- For a robot's shoulder joint: carry a small magnet holder through a hollow motor shaft, from the motor's back to the sensor side, without turning.
- Datum: the motor's front face, z = 0, on the shaft's axis.
- Motor: its back is at z -48. The turning shaft has a 3 mm bore and ends at z 20.
- At the back, a bonded bushing in the motor's recess holds the stem; its hole is made to suit.
- Magnet holder: sits on the stem from z 36 to 44, is clamped by a radial set screw at z 39.8, and must always return to the same angle. The magnet rests on the stem's end at z 44. A bore in the link steadies the holder.
- The sensor resolves 0.09°. Rubbing may twist the stem with about 1 N mm.
- The stem must draw out backward with the motor.
- Motor heat and grease; 100 a year.

The stem has to pass a turning 3 mm bore, so I take 2.5 mm wire, which leaves 0.25 mm all round. It runs from z -48 to 44, 92 mm in all. It must be straight, stiff and hardly magnetic, so I use 304 stainless wire, annealed, straightened and sawn to length. Hard-drawn 304 is just as stiff, but the drawing makes it magnetic.

Twist matters most, because it reads as a joint angle. Over 90 mm, 1 N mm turns a 2.5 mm steel wire by about 0.02°, well under the sensor's 0.09° step. A thinner wire loses stiffness with the fourth power of its diameter.

The only feature is a flat, 0.3 mm deep, ground over the last 8 mm. The holder's screw bears on it, so the holder can't turn and goes back to the same zero. The flat lies inside the wire's round, so nothing stands out, and once the holder's screw is slackened, the stem slides back out of the holder together with the motor.

The part in CadQuery (millimetres):

```python
"""Shoulder stem."""

import cadquery as cq

LONG_STEPPER = 48
STEM_D = 2.5
STEM_END = 44
CUP_Z = 36
STEM_FLAT = STEM_D / 2 - 0.3

motor = LONG_STEPPER

pin = cq.Workplane("XY", origin=(0, 0, -motor)).circle(STEM_D / 2).extrude(motor + STEM_END)
flat = (
    cq.Workplane("XY", origin=(STEM_FLAT, 0, CUP_Z))
    .box(STEM_D - STEM_FLAT, 2 * STEM_D, STEM_END - CUP_Z, centered=(False, True, False))
)

result = pin.cut(flat)
```
